We need a guard that surrounds the front and rear propellers on one side of a small drone. The same part, turned round, must fit the other side.

Datum: midway between the two motor axes, on top of the bars that carry the motors. X runs fore and aft, Y toward the body, Z up. The motor axes are at X ±42.5, Y 0. The propellers are 76.2 mm across and turn at Z 13.5. Standoffs 5 mm in diameter and 28 mm tall rise at X ±42.5, Y 46. A 2 mm plate is clamped on top of them, with its edge at Y 42.75. Thread-forming 2 mm screws stand 5 mm up through the bars at X ±42.5, Y −43.5.

Crews will bump it, mostly ahead or astern: allow for 50 N, and try to keep the guard off the propellers under it. The pair may weigh 22 g and must stand 50 °C. Quantity: 600 a year.

I print it in ABS, upright on its outlet rims: light, good well past 50 °C, and no mould for 600 a year. It needs a closed chamber against warping.

The throat is 79 mm across at Z 14, which leaves 1.4 mm round the propeller, and the bore opens to 84.2 mm at both ends. The rims are 86 mm across on an 85 mm pitch, so the two rings merge into one wall there.

An even thick wall would be too heavy. At the throat I put 2.1 mm on the end that gets bumped, 20 degrees outward, 1.1 mm on the flanks and 0.9 mm on the sheltered side. I still expect a 50 N push to bring the wall to the propeller, which is a shortfall, and the layers' strength needs a test.

Two lugs fit round each standoff. They stop at Z 27.6, clear of the clamped plate, and the rim dips beside it. The upper lug's underside slopes at about 45 degrees and needs no support. A 5.2 mm boss with a 1.7 mm pilot hole takes each screw.

The model, in CadQuery:

```python
"""Duct pair. The front and rear duct of one side, which share a wall at both rims."""

import cadquery as cq

MOTOR_TRACK = 111            # between the motors of one bar
BAR_PITCH = 85               # between the bars
POST_TRACK = 19              # between the standoffs of one bar
TIP_REACH = 43.5             # from a motor's axis to its duct screw
POST_L = 28
DUCT_H = 30
THROAT_Z = 14
THROAT_R = 39.5              # leaves 1.4 round a 3 inch propeller
MOUTH_R = 42.1               # inlet and outlet
RIM_WALL = 0.9               # two beads
BUMPER_WALL, FLANK_WALL, DUCT_WALL = 2.1, 1.1, 0.9    # at the throat: the side that meets things, its flanks, the sheltered side
BUMPER_ANGLE = 20            # outward from straight ahead, or astern on a rear duct
LIP_H, RIM_H = 1.4, 0.6      # the wall ends upright, at the outlet and at the inlet
SCALLOP_W = 24               # the rim dips beside the top plate
LUG_D = 8.4
LUG_BORE = 5.4
LUG_PLAY = 0.4
LUG_LEAD = 0.4
LOW_LUG_TIP, LOW_LUG_ROOT = 3, 6.5
HIGH_LUG_TIP, HIGH_LUG_ROOT = 24.6, 15    # a 45 degree underside prints without support
LUG_BRIDGE_W = 4.6           # the upper lug's far side is a short bridge, so that no feather edge meets the bore
SADDLE_AT, SADDLE_R = 41.4, 4             # the blend from one lug to the other: its floor from the duct's axis, and its radius
BOSS_D, BOSS_H, BOSS_DOME, BOSS_TOP_D = 5.2, 8, 3, 1.2
WEB_ROWS = ((43.5, 5, 7.2), (42.5, 6.8, 7.8), (41, 11, 9.4), (39.2, 17, 12))    # radius, width and height of the boss's blend into the wall
PILOT_D, PILOT_DEPTH, PILOT_LEAD = 1.7, 6, 0.3
MOTOR_X, BAR_Y, POST_X = MOTOR_TRACK / 2, BAR_PITCH / 2, POST_TRACK / 2
POST_REACH = MOTOR_X - POST_X
LUG_H = POST_L - LUG_PLAY


def duct_ring():
    """One duct about its motor's axis: lugs toward +Y, screw boss toward -Y, and its thick side toward +X, away from its twin."""
    lug_tip, rim_r = POST_REACH + LUG_D / 2, MOUTH_R + RIM_WALL
    saddle = (
        cq.Workplane("YZ", origin=(-LUG_D, 0, 0))
        .polyline([(SADDLE_AT, LOW_LUG_ROOT), (lug_tip, LOW_LUG_TIP), (MOTOR_X, LOW_LUG_TIP),
                   (MOTOR_X, HIGH_LUG_TIP), (lug_tip, HIGH_LUG_TIP), (SADDLE_AT, HIGH_LUG_ROOT)])
        .close()
        .extrude(2 * LUG_D)
        .edges("|X and <Y")
        .fillet(SADDLE_R)
    )
    lugs = (
        cq.Workplane("XY")
        .center(0, (THROAT_R + POST_REACH) / 2)
        .slot2D(POST_REACH - THROAT_R + LUG_D, LUG_D, 90)
        .extrude(LUG_H)
        .cut(saddle)
    )
    boss = (
        cq.Workplane("XZ", origin=(0, -TIP_REACH, 0))
        .moveTo(0, 0)
        .lineTo(BOSS_D / 2, 0)
        .lineTo(BOSS_D / 2, BOSS_H - BOSS_DOME)
        .tangentArcPoint((BOSS_TOP_D / 2, BOSS_H), relative=False)
        .lineTo(0, BOSS_H)
        .close()
        .revolve(360, (0, 0, 0), (0, 1, 0))
    )
    web_rows = [
        cq.Workplane("XZ", origin=(0, -radius, 0)).ellipse(width / 2, height).val()
        for radius, width, height in WEB_ROWS
    ]
    web = cq.Workplane(obj=cq.Solid.makeLoft(web_rows)).intersect(
        cq.Workplane("XY").box(2 * lug_tip, 2 * lug_tip, DUCT_H, centered=(True, True, False))
    )
    wall_rows = [
        cq.Workplane("XY", origin=(0, 0, LIP_H)).circle(rim_r).val(),
        cq.Workplane("XY", origin=((BUMPER_WALL - DUCT_WALL) / 2, 0, THROAT_Z))
        .ellipse(THROAT_R + (BUMPER_WALL + DUCT_WALL) / 2, THROAT_R + FLANK_WALL)
        .val(),
        cq.Workplane("XY", origin=(0, 0, DUCT_H - RIM_H)).circle(rim_r).val(),
    ]
    wall = (
        cq.Workplane(obj=cq.Solid.makeLoft(wall_rows))
        .union(cq.Workplane("XY").circle(rim_r).extrude(LIP_H))
        .union(cq.Workplane("XY", origin=(0, 0, DUCT_H - RIM_H)).circle(rim_r).extrude(RIM_H))
        .rotate((0, 0, 0), (0, 0, 1), -BUMPER_ANGLE)
    )
    dip = (
        cq.Workplane("XZ")
        .moveTo(-SCALLOP_W / 2, DUCT_H)
        .threePointArc((0, LUG_H), (SCALLOP_W / 2, DUCT_H))
        .close()
        .extrude(-lug_tip)
    )
    passage = (
        cq.Workplane("XZ")
        .moveTo(MOUTH_R, LIP_H)
        .threePointArc((THROAT_R, THROAT_Z), (MOUTH_R, DUCT_H - RIM_H))
        .lineTo(MOUTH_R, DUCT_H)
        .lineTo(0, DUCT_H)
        .lineTo(0, 0)
        .lineTo(MOUTH_R, 0)
        .close()
        .revolve(360, (0, 0, 0), (0, 1, 0))
    )
    lug_bore = (
        cq.Workplane("XZ", origin=(0, POST_REACH, 0))
        .polyline([(0, 0), (LUG_BORE / 2 + LUG_LEAD, 0), (LUG_BORE / 2, LUG_LEAD),
                   (LUG_BORE / 2, LUG_H - LUG_LEAD), (LUG_BORE / 2 + LUG_LEAD, LUG_H), (0, LUG_H)])
        .close()
        .revolve(360, (0, 0, 0), (0, 1, 0))
    )
    bridge = cq.Workplane("XY", origin=(0, POST_REACH, HIGH_LUG_ROOT)).box(
        LUG_BRIDGE_W, LUG_D, HIGH_LUG_TIP - HIGH_LUG_ROOT, centered=(True, False, False)
    )
    pilot = (
        cq.Workplane("XZ", origin=(0, -TIP_REACH, 0))
        .polyline([(0, 0), (PILOT_D / 2 + PILOT_LEAD, 0), (PILOT_D / 2, PILOT_LEAD),
                   (PILOT_D / 2, PILOT_DEPTH), (0, PILOT_DEPTH)])
        .close()
        .revolve(360, (0, 0, 0), (0, 1, 0))
    )
    return (
        wall.cut(dip)
        .union(lugs)
        .union(web)
        .cut(passage)
        .union(boss)    # its foot bulges into the outlet
        .cut(lug_bore)
        .cut(bridge)
        .cut(pilot)
    )


ring = duct_ring()
result = ring.translate((BAR_Y, 0, 0)).mirror("YZ", union=True)
```
